The bonnet of a robot mower. Coordinates: x to the tail from mid wheelbase, z from the ground.

It closes on the body along a seam at z = 222 at the nose, 238 at x = −172, where a corner at 241 is rounded off, 210 from −72 to 96, and 246 at 160. At the seam the body's nose is at x = −333, and the body is 496 mm wide from x = −60 to 78. Tapping screws of 3.9 mm come up from below at (−304, ±88, 218), (−116, ±131, 235), (133, ±132, 244) and (−20, ±196, 210). Round the front pair the body has 16 mm openings.

A round control unit, 270 mm across, sits on it at z = 273, centred on x = 36. Ahead of x = 112 its inner parts hang down within 108 mm of that centre, and six 2.9 mm screws lie on a radius of 119.5, at ±62°, ±112° and ±160°.

The LiDAR's centre is at (−213.5, 0, 281), leaning 15° forward. Its head, 51 mm across, stands on a 46 mm neck, and the bonnet is lowered over both. Its trim ring, 73 × 76, stands 13 mm below that centre, square to the lean. Leave room for the camera ahead of x = −307 within y = ±58; behind x = 112 another cover takes over within y = ±113.

Rain, sun, no lifting load. 20,000 a year.

Nobody lifts by this part, so looks, sun and rain decide. ASA stands the sun and takes paint well. The wall is about 3 mm.

The surface is a crowned bonnet between two creases, with a wing falling away on each side, so water runs off. Two seats rise out of it. One is a flat ring at z = 273 for the control unit, with a 216 mm hole for what hangs below and six screw holes. The other is a small plinth, tilted 15° and 2 mm larger all round than the trim ring, with a hole of about 58 mm for the LiDAR's head and neck.

Eight blind bosses inside take the screws from below, so none shows and none lets rain through. The cores of the two at x = 133 are 16 mm deep, which leaves about 3 mm of wall under the paint; at 18 mm only about 1 mm would be left, and they might show. The screws reach only 10 mm in. The lower edge follows the body's seam.

The front is notched for the camera and the back cut away for the next cover. Raised lips run round the notch and along the rear wings.

The part in CadQuery (millimetres):

```python
"""Top shell."""

import math
from functools import cache
import cadquery as cq

WALL = 3
DRAFT = 1
SLIGHT = 0.7  # draft of ribs, bosses and cores
COVE = WALL / 2
BOSS = 8.4
PILOT = 3.1
BITE = 12
SMALL_CLEAR = 3.4
WAIST = [(-420, 212, 0), (-172, 241, 25), (-72, 209.5, 20), (96, 211.5, 12), (160, 246, 6), (186, 270, 0), (260, 270, 0)]  # seam under the top shell
WING_Y = 264
HOOD = [
    (-345, 227, (80, 225), (96, 223.5), (135, 220), (195, 205), 180),
    (-270, 245, (95, 241), (111, 236.5), (146, 232), (200, 217), 192),
    (-173, 262, (109, 257), (125, 249.5), (158, 245), (205, 228), 203),
    (-50, 271, (123, 265), (139, 255), (170, 246), (208, 232), 208),
    (70, 271, (128, 265), (143, 257), (172, 248), (209, 233), 208),
    (190, 272, (118, 271), (132, 265), (160, 252), (205, 226), 188),
]
TOP_PLAN = [(-333, 0, 50), (-324, 119, 34), (-255, 137, 20), (-170, 155, 24), (-123, 192, 14), (-91, 249, 30), (101, 249, 22), (134, 162, 14), (181, 122, 6), (184, 60, 5)]
TOP_END = (112, 113)  # where the rear cover takes over, and half its width there
POD_NOTCH, LIP = (-307, 58), 1.8
LID_X, SEAT_Z, SEAT_R, SEAT_HOLE = 36, 273, 138, 108
BEZEL_SCREWS = [(LID_X + 119.5 * math.cos(math.radians(a)), 119.5 * math.sin(math.radians(a))) for a in (62, 112, 160, -160, -112, -62)]
LIDAR_AT = (-213.5, 0, 281)
LIDAR_LEAN = 15
LIDAR = cq.Location(LIDAR_AT, (0, 1, 0), -LIDAR_LEAN)
COLLAR_H = 13
COLLAR_FOOT = [(-37, 21, 6), (10, 40, 10), (36, 29, 9)]


def both(points):
    """The points and their images on the other side of the mower."""
    return [(x, side * y, *rest) for side in (-1, 1) for x, y, *rest in points]


TOP_SCREWS = both([(-304, 88, 218), (-116, 131, 235), (133, 132, 244)])  # x, y, height of the boss's foot
WING_SCREWS = both([(-20, 196)])


def tan(degrees):
    return math.tan(math.radians(degrees))


def whole(half):
    """A half plan, from nose to tail, closed by its mirror image."""
    return [*half, *[(x, -y, cut) for x, y, cut in reversed(half) if y]]


def outline(corners, z, inset=0.0):
    """A closed outline through corners (x, y, rounding), moved inward by inset; z is a height or a function of x."""
    flat = [cq.Vector(x, y, 0) for x, y, _ in corners]
    sense = math.copysign(1, sum(a.cross(b).z for a, b in zip(flat, flat[1:] + flat[:1])))
    points, cuts = [], []
    for k, corner in enumerate(flat):
        before, after = (corner - flat[k - 1]).normalized(), (flat[(k + 1) % len(flat)] - corner).normalized()
        fold = 1 + before.dot(after)
        moved = corner + cq.Vector(0, 0, sense).cross(before + after) * (inset / fold)
        points.append(cq.Vector(moved.x, moved.y, z(moved.x) if callable(z) else z))
        cuts.append(corners[k][2] and max(corners[k][2] - inset * sense * before.cross(after).z / fold, 0.5))
    edges, ends = [], []
    for k, point in enumerate(points):
        legs = [(points[j] - point, cuts[j]) for j in (k - 1, (k + 1) % len(points))]
        ends.append([point + leg.normalized() * (cuts[k] * min(1, 0.96 * leg.Length / (cuts[k] + other or 1))) for leg, other in legs])
    for k, point in enumerate(points):
        if cuts[k]:
            edges.append(cq.Edge.makeBezier([ends[k][0], point, ends[k][1]]))
        edges.append(cq.Edge.makeLine(ends[k][1], ends[(k + 1) % len(points)][0]))
    return cq.Wire.assembleEdges(edges)


def skin(*outlines):
    return cq.Solid.makeLoft(list(outlines), True)


def prism(corners, z0, z1, draft=DRAFT, inset=0.0):
    """The outline at z0, narrowing toward z1 by the draft (widening, if that is negative)."""
    return skin(outline(corners, z0, inset), outline(corners, z1, inset + abs(z1 - z0) * tan(draft)))


def oblong(x0, x1, y0, y1, cut=0):
    return [(x0, y0, cut), (x1, y0, cut), (x1, y1, cut), (x0, y1, cut)]


def pad(x0, x1, y0, y1, z0, z1, draft=SLIGHT, cut=0):
    return prism(oblong(x0, x1, y0, y1, cut), z0, z1, draft)


def peg(at, z0, z1, d, draft=-SLIGHT):
    """A round of diameter d at z0, which narrows toward z1 by the draft: as it stands, a boss from its tip to its root."""
    base, way = cq.Vector(at[0], at[1], z0), cq.Vector(0, 0, z1 - z0)
    if not draft:
        return cq.Solid.makeCylinder(d / 2, abs(z1 - z0), base, way)
    return cq.Solid.makeCone(d / 2, d / 2 - abs(z1 - z0) * tan(draft), abs(z1 - z0), base, way)


def bore(at, z0, z1, d):
    return peg(at, z0, z1, d, 0)


def pilot(at, z0, z1, d=PILOT):
    """A cored hole for a tapping screw, with a lead-in at its mouth z0."""
    way, r = math.copysign(1, z1 - z0), d / 2
    profile = [(0, z0 - way), (r + 0.4, z0 - way), (r + 0.4, z0), (r, z0 + way * 0.5), (r - abs(z1 - z0) * tan(0.6), z1), (0, z1)]
    return spun(profile).translate((at[0], at[1], 0)).val()


def spun(profile):
    """A profile of (radius, z), revolved about z."""
    return cq.Workplane("XZ").polyline(profile).close().revolve(360, (0, 0), (0, 1))


def under(profile, lift=0.0, reach=330, floor=20):
    """All that lies under a side profile of (x, z, rounding), right across the mower."""
    corners = [(x, z + lift, cut) for x, z, cut in profile] + [(profile[-1][0], floor, 0), (profile[0][0], floor, 0)]
    block = cq.Solid.extrudeLinear(outline(corners, -reach), [], cq.Vector(0, 0, 2 * reach))
    return block.rotate(cq.Vector(0, 0, 0), cq.Vector(1, 0, 0), 90)


def level(profile, x):
    """The height of a side profile at x."""
    return next(z0 + (z1 - z0) * (x - x0) / (x1 - x0) for (x0, z0, _), (x1, z1, _) in zip(profile, profile[1:]) if x <= x1)


def sides(solid):
    return [solid, solid.mirror("XZ")]


def group(shapes):
    return cq.Workplane("XY").newObject(shapes)


@cache
def hood(drop):
    """The top surface: a crowned bonnet between two creases, and a wing on each side."""
    sections, steps = [], [0, 0.5, 1.4, 2.5, 4]
    for x, crown, *points, edge in HOOD:
        flank = [[cq.Vector(x, side * y, z - drop) for y, z in (*points, (WING_Y, edge))] for side in (-1, 1)]
        floor = [cq.Vector(x, side * WING_Y, 150) for side in (-1, 1)]
        sections.append(cq.Wire.assembleEdges([
            cq.Edge.makeBezier([flank[0][0], cq.Vector(x, 0, 2 * crown - points[0][1] - drop), flank[1][0]]),
            cq.Edge.makeSpline(flank[1], parameters=steps),
            cq.Edge.makeLine(flank[1][-1], floor[1]),
            cq.Edge.makeLine(floor[1], floor[0]),
            cq.Edge.makeLine(floor[0], flank[0][-1]),
            cq.Edge.makeSpline(flank[0][::-1], parameters=[steps[-1] - s for s in steps[::-1]]),
        ]))
    return cq.Solid.makeLoft(sections)


@cache
def top_form(inset):
    plan, seam = whole(TOP_PLAN), lambda up: lambda x: level(WAIST, min(x, 178)) + up - inset * 0.5
    seat = spun([(0, 244), (SEAT_R + 12 - inset, 244), (SEAT_R + 3 - inset, SEAT_Z - 4 - inset / 2), (SEAT_R - inset / 2, SEAT_Z - inset), (0, SEAT_Z - inset)])
    plinth = prism(whole(COLLAR_FOOT), -COLLAR_H - inset, -COLLAR_H - 29, -32, inset * 0.6 - 2)
    if inset:
        seat = seat.edges(">Z").fillet(inset)
        plinth = plinth.fillet(COVE, plinth.faces(">Z").Edges())
    seat = seat.translate((LID_X, 0, 0)).intersect(pad(-200, TOP_END[0] + 8 - inset, -200, 200, 230, 280, 8))
    return (
        cq.Workplane(obj=hood(inset * 1.05))
        .intersect(skin(outline(plan, 170, inset - 1), outline(plan, seam(3.5), inset), outline(plan, seam(15), inset + 8), outline(plan, 300, inset + 10)))
        .union(group([seat.val(), plinth.moved(LIDAR)]))
    )


feet = TOP_SCREWS + [(x, y, level(WAIST, x) + 0.1) for x, y in WING_SCREWS]
bosses = [peg((x, y), z, z + 30, BOSS) for x, y, z in feet]
room = top_form(WALL).cut(group(bosses))

# lips round the camera's notch and along the rear wings
lips = [pad(-321, POD_NOTCH[0] + 3, -POD_NOTCH[1] - 3, POD_NOTCH[1] + 3, 238, 225, -20, 5), *sides(pad(TOP_END[0] + 4, 170, TOP_END[1] - 3, TOP_END[1] + 3, 275, 262, -20, 2))]
shell = top_form(0).union(group([lip.intersect(hood(-LIP)) for lip in lips]))
shell = shell.cut(group([
    under(WAIST).cut(*[boss for boss in bosses if boss.Center().x < -200]),
    bore((LID_X, 0), 200, 300, 2 * SEAT_HOLE),
    pad(TOP_END[0] - 1, 260, -TOP_END[1], TOP_END[1], 230, 300, -DRAFT),
    pad(-360, POD_NOTCH[0], -POD_NOTCH[1], POD_NOTCH[1], 215, 260, -DRAFT, 4),
    peg((LIDAR_AT[0] + 3.5, 0), 235, 300, 58, -DRAFT),
    *[pilot((x, y), z, z + (22 if abs(y) > 190 else 16 if x > 0 else BITE)) for x, y, z in feet],  # no deeper, or they show through the paint
    *[bore(p, 262, 280, SMALL_CLEAR) for p in BEZEL_SCREWS],
]))
shell = shell.cut(room)

result = shell
```
